A freezer rack for 16 cryoboxes consists of four upright columns in a row. This part ties them together, once below and once above.

- Each column is 141 mm wide and 143 mm deep; they stand at 147 mm pitch, 582 mm over the end walls.
- Each offers flat flanges of 0.9 mm stainless 304, 20 mm wide, along its back and both sides.
- The lower part slides on freezer shelves with the full rack, 110 N, on it. Nothing may stand proud of its outer face.
- With half the rack over a shelf's edge, the part carries 36 N along its length, and 28 N of shear from column to column.
- Its rim is handled in thin gloves.
- Service is from -196 to +121 °C, with detergent and 70% ethanol.
- 3,000 are needed a year.

The loads are small: 36 N over a section of 143 x 0.9 mm is 0.3 MPa. Shear bends the plate between the nearest welds of two columns, 28 mm apart: 28 x 14 / 19.3 = 20 MPa. So 0.9 mm sheet is ample, and it matches the flanges, which suits spot welding. Stainless 304 stays tough at -196 °C and stands the washing.

The plate is a plain rectangle of 582 x 143 mm, flush with the columns' walls, with 1.5 mm corners. It has no holes, because screw or rivet heads would catch on the shelf. Six spot welds a column hold it, and their dents sink 0.1 mm below the outer face.

A laser cuts the outline without a tool of its own. The rim is then brushed to a 0.25 mm break on both faces, which leaves a 0.4 mm land where gloves touch it. One shape serves above and below.

The model, in FreeCAD:

```python
"""Tie plate."""

import FreeCAD as App
import Part
from FreeCAD import Vector

T = 0.9                                 # 20 gauge
EDGE_BREAK = 0.25                       # brushed onto the rim, on both faces
COLUMNS = 4
WIDTH = 141
DEPTH = 143
GAP = 6                                 # between columns
PLATE_R = 1.5
SPOT_D, SPOT_DENT = 4, 0.1
SIDE_SPOT_X, SIDE_SPOT_ZS = 59.5, (43, 120)
BACK_SPOT_X, BACK_SPOT_Z = 39, 132.5
LENGTH = COLUMNS * WIDTH + (COLUMNS - 1) * GAP
COLUMN_XS = [(i - (COLUMNS - 1) / 2) * (WIDTH + GAP) for i in range(COLUMNS)]
COLUMN_SPOTS = [(side * x, z) for side in (-1, 1)
                for x, z in [(BACK_SPOT_X, BACK_SPOT_Z), *[(SIDE_SPOT_X, z) for z in SIDE_SPOT_ZS]]]
SPOTS = [(x + dx, z) for x in COLUMN_XS for dx, z in COLUMN_SPOTS]

plate = Part.makeBox(LENGTH, DEPTH, T, Vector(-LENGTH / 2, 0, 0))
plate = plate.makeFillet(PLATE_R, [e for e in plate.Edges if e.BoundBox.ZLength > T / 2])
plate = plate.makeChamfer(EDGE_BREAK, [e for e in plate.Edges if e.BoundBox.ZLength < T / 2])

# The electrodes' dents, six to a column; the laser only rings their places
dents = [Part.makeCylinder(SPOT_D / 2, SPOT_DENT, Vector(x, y, T - SPOT_DENT)) for x, y in SPOTS]
plate = plate.cut(dents)

result = plate
Part.show(result)
```
